Front half of the housing for a drone's tilting camera. The origin lies on the tilt axis: x along it, y up, z forward along the lens.

- It pivots in two fixed bearings of 3.2 mm bore, split at the axis: its pins are laid in from above, and a clamp closes over them. Beside the rings, the cheeks stand from x ±12.3 to ±13.7.
- An O-ring of 3 mm bore and 1 mm section sits on the axis at each side and must be squeezed against the cheek, to hold the angle set by hand.
- It tilts from level to 45° down. Above the axis 9.8 mm is free; the floor is 17.7 mm below it.
- The camera module has a 9 × 9 mm holder up to z 4.9, then a barrel 9.2 mm across to z 16.9, then a 7.8 mm glass to z 18.
- The rear half meets it at z 0, and has recesses 3.1 mm across in its sides for pins on the tilt axis. It brings 1.5 mm pegs at (±8.8, −2.8) and 1.4 mm screws at (±8, 2.8).

The yearly need is 100,000.

Two ring gaps and a floor settle this shape. The body is 23 mm wide, so 0.8 mm remains between it and each cheek, and a 1 mm ring is squeezed by a fifth. That friction holds the angle.

The body is 14.6 mm high and 6 mm deep. Its top is 7.3 mm above the axis and only sinks as the camera tilts, so it stays inside the 9.8 mm allowed. An oval snout, 16.4 × 13.5 mm tapering to 15.6 × 12.9 mm, covers the barrel and ends level with the glass, round an 8 mm hole. At 45° its rounded rim comes 16.9 mm below the axis, which leaves 0.8 mm to the floor.

Both trunnions are full 3 mm pins on this half, so the joint of the housing does not run through a bearing surface. The mould parts through their middle instead. ABS with 1.1 mm walls is enough for so small a box. Inside, four bosses take the pegs and screws.

The model, in CadQuery:

```python
"""Camera front."""

import math
import cadquery as cq

WALL = 1.0
DRAFT = 1.0
ARM_SCREW = 1.4  # thread-forming
PILOT = {ARM_SCREW: 1.1}
BOSS = {ARM_SCREW: 3.2}
CAMERA_SIZE, CAMERA_FACE, BARREL_D, BARREL_TIP, LENS_HOLE = (23, 14.6), 6, [(16.4, 13.5), (15.6, 12.9)], 18, 8
TRUNNION_D = 3
TRUNNION_END = 14.2
CAMERA_PEG = (8.8, -2.8)
CAMERA_PEG_D = 1.5
CAMERA_SCREW = (8, 2.8)
CAMERA_WALL = 1.1


def post(d, z0, z1, at=(0, 0), angle=DRAFT):
    """A boss or a cored hole, d across at z0."""
    high = abs(z1 - z0)
    tip = d / 2 - high * math.tan(math.radians(angle))
    return cq.Workplane(obj=cq.Solid.makeCone(d / 2, tip, high, cq.Vector(*at, z0), cq.Vector(0, 0, z1 - z0)))


def pilot(screw, z0, z1, at=(0, 0)):
    """A deep cored hole for a thread-forming screw."""
    return post(PILOT[screw], z0, z1, at)


def both_sides(shape):
    return shape.mirror("YZ", union=True)


def camera_block(height, inset=0):
    outline = (
        cq.Sketch()
        .rect(CAMERA_SIZE[0] - 2 * inset, CAMERA_SIZE[1] - 2 * inset)
        .vertices()
        .fillet(1.8 - inset)
    )
    return cq.Workplane("XY").placeSketch(outline).extrude(height, taper=DRAFT)


def barrel(wall=0):
    """The oval snout round the lens."""
    z0, z1 = CAMERA_FACE - 1.3 * wall, BARREL_TIP - wall
    (w0, h0), (w1, h1) = BARREL_D
    return (
        cq.Workplane("XY")
        .workplane(offset=z0)
        .ellipse(w0 / 2 - wall, h0 / 2 - wall)
        .workplane(offset=z1 - z0)
        .ellipse(w1 / 2 - wall, h1 / 2 - wall)
        .loft(ruled=True)
    )


def make_camera_front():
    body = camera_block(CAMERA_FACE).faces(">Z").edges().fillet(0.4)
    body = body.union(barrel()).faces(">Z").edges().fillet(0.9)
    body = body.cut(camera_block(CAMERA_FACE - CAMERA_WALL, CAMERA_WALL)).cut(barrel(CAMERA_WALL))
    body = body.cut(cq.Workplane("XY").circle(LENS_HOLE / 2).extrude(BARREL_TIP))

    # Trunnions, sockets for the back's pegs and bosses for its screws
    x0 = CAMERA_SIZE[0] / 2 - WALL
    trunnion = cq.Workplane("YZ").workplane(offset=x0).circle(TRUNNION_D / 2).extrude(TRUNNION_END - x0)
    body = body.union(both_sides(trunnion))
    for at in (CAMERA_PEG, CAMERA_SCREW):
        body = body.union(both_sides(post(BOSS[ARM_SCREW] + 0.6, CAMERA_FACE - 0.5, 0, at)))
    socket = cq.Workplane("XY").center(*CAMERA_PEG).circle((CAMERA_PEG_D + 0.1) / 2).extrude(2.5)
    return body.cut(both_sides(socket)).cut(both_sides(pilot(ARM_SCREW, 0, CAMERA_FACE - 1.6, CAMERA_SCREW)))


result = make_camera_front()
```
